In a sheet feeder, a rubber-covered roller presses each kraft sheet onto a ball bearing, and this part holds that bearing from below. Zero is the inner face of the left side plate. The plates fill -10 to 0 and 536 to 546 mm and have 12.73 mm bores with set screws. The bearing, 12.7 mm bore, sits at 258 mm, and six guide ribs with 12.8 mm bores are threaded on between the plates. The roller is deliberately set 0.8 mm too close. At the wanted 20 N, rubber and roller shaft give about 0.5 mm, and this part should give the rest. A chain runs beyond 610 mm on the right. One piece covers the year.

This rod is also the spring of the nip. A 12.7 mm steel rod loaded with 20 N in the middle of its 546 mm span bends by 20 × 546³/(48 × 205,000 × 1,277) = 0.26 mm. That is the missing share of the 0.8 mm, so no separate spring or pivot is needed. The set screws stiffen the ends. If they held them rigidly, the rod would bend only a quarter as far, 0.065 mm, and the same 0.8 mm would press with 0.8/(0.5/20 + 0.065/20) = 28 N, so the real force must be measured. If it is well above 20 N, the plates' set screws must come out, and a collar on each side of one plate, just clear of it, must keep the rod from sliding. The ends then tilt by 0.014 mm across a plate, within the 0.03 mm of play in the bores, and the nip presses with 0.8/(0.5/20 + 0.26/20) = 21 N.

The stress is only about 14 MPa. Ground C45 shafting is straight and fits bearing, plates and ribs as bought.

I cut it to 619 mm, from -26 to 593 mm, which keeps it 17 mm away from the chain. It stays plain so that bearing and ribs can move along it, and 0.8 mm chamfers ease threading.

The model, in build123d:

```python
"""Pinch rod, along +Z from its left end, which lies at -26 mm in the brief.

RODS counts from the machine's middle, 273 mm to the right of the brief's zero.
"""

from build123d import *

SHAFT, ROD, WIRE, PLATE, KEY = 12.7, 15.875, 8, 10, 3.175
FLAT, FLAT_L = 0.8, 6  # a flat under a set screw takes its torque and fixes its place on the shaft
LEAD_IN = 0.4
R8_FLANGE = 1.6
R8_LAND = 0.4
R8_PROUD = R8_FLANGE + R8_LAND
END_PLAY = 0.2
ROLLER_L = 55
HUB_L = 10
HUB_SET = ROLLER_L + HUB_L / 2
MIDDLE = -12  # of the paper path
HEAD_X, GUIDE_X = 283, 158  # inner faces: of the head plates from 0, of the guide plates from MIDDLE
HEAD_OUT = HEAD_X + PLATE
FEED_ROLLER_X = -20
CENTRE_GAP = 6
ENTRY_ROLLER, EXIT_ROLLER, OUTER_ROLLER = GUIDE_X + PLATE + 1, GUIDE_X - R8_PROUD, GUIDE_X + PLATE + R8_PROUD  # free ends of the cores, from MIDDLE
RODS = {
    "front_rod": (ROD, -494, 443), "rear_stub_left": (ROD, -421, -268), "rear_stub_right": (ROD, 237, 460),
    "low_stub_left": (ROD, -310, -155), "low_stub_right": (ROD, 126, HEAD_OUT), "pivot_rod": (ROD, -HEAD_OUT, HEAD_OUT),
    "coupling_bar": (ROD, -254, 229), "sensor_rod": (ROD, -455, 16), "top_rod": (ROD, -319, 290),
    "rib_rod": (SHAFT, -350, 275), "pinch_rod": (SHAFT, -299, 320), "back_rod": (SHAFT, -285, 275),
    "back_stub": (SHAFT, 0, 64), "crossbar": (WIRE, MIDDLE - 169, MIDDLE + 169),
    "feed_shaft": (SHAFT, -387, 364), "transfer_shaft": (SHAFT, -310, 275), "entry_shaft": (SHAFT, -295, 333),
    "exit_shaft": (SHAFT, -306, 157), "rear_entry_shaft": (SHAFT, MIDDLE - 236, MIDDLE + 236), "rear_exit_shaft": (SHAFT, MIDDLE - 167, MIDDLE + 167),
}
PULLEY_W = 22
PULLEY_X = 296
TOOTH_W = 2.8
SPROCKET_L = 12.7
ENTRY_CHAIN_X = PULLEY_X + PULLEY_W + SPROCKET_L - TOOTH_W / 2
FEED_CHAIN_X, TRANSFER_CHAIN_X = ENTRY_CHAIN_X + SPROCKET_L, -305
SHORT_KEY = (KEY, KEY, 10)
KEYS = {  # middles of the keyseats
    "feed_shaft": (TRANSFER_CHAIN_X + 6, FEED_CHAIN_X - 13), "transfer_shaft": (TRANSFER_CHAIN_X + 6,),
    "entry_shaft": (-HEAD_X + 12, ENTRY_CHAIN_X - 13),
}
STOP_X = GUIDE_X - PLATE - END_PLAY  # inner faces of the swing stops, from MIDDLE
CATCH_GAP = 0.5
CATCH_X = MIDDLE + GUIDE_X + PLATE + CATCH_GAP
FLATS = {  # middles of the flats
    "feed_shaft": [FEED_ROLLER_X + HUB_SET], "transfer_shaft": [FEED_ROLLER_X + HUB_SET],
    "entry_shaft": [MIDDLE + side * (ENTRY_ROLLER + HUB_SET) for side in (-1, 1)],
    "rear_entry_shaft": [MIDDLE + side * (x + HUB_SET) for side in (-1, 1) for x in (CENTRE_GAP / 2, OUTER_ROLLER)],
    "rear_exit_shaft": [MIDDLE + side * (EXIT_ROLLER - HUB_SET) for side in (-1, 1)],
    "pivot_rod": [x + PLATE / 2 for x in (-HEAD_OUT, MIDDLE - STOP_X - PLATE, MIDDLE + STOP_X, CATCH_X, HEAD_X)],
}
ON_BASE = (Align.CENTER, Align.CENTER, Align.MIN)


def keyseat(d, z, key):
    """The outline of a keyseat on the +X side of a shaft, at its floor."""
    width, height, length = key
    with BuildSketch(Plane.YZ.offset((d - height) / 2), mode=Mode.PRIVATE) as seat:
        with Locations((0, z)):
            SlotOverall(length, width, rotation=90)
    return seat.sketch


name = "pinch_rod"

d, left, right = RODS[name]
with BuildPart() as part:
    Cylinder(d / 2, right - left, align=ON_BASE)
    chamfer(part.edges().filter_by(GeomType.CIRCLE), 2 * LEAD_IN)
    for x in KEYS.get(name, ()):
        extrude(keyseat(d, x - left, SHORT_KEY), KEY, mode=Mode.SUBTRACT)
    for x in FLATS.get(name, ()):
        with Locations((d / 2, 0, x - left)):
            Box(2 * FLAT, d, FLAT_L, mode=Mode.SUBTRACT)

result = part.part
```
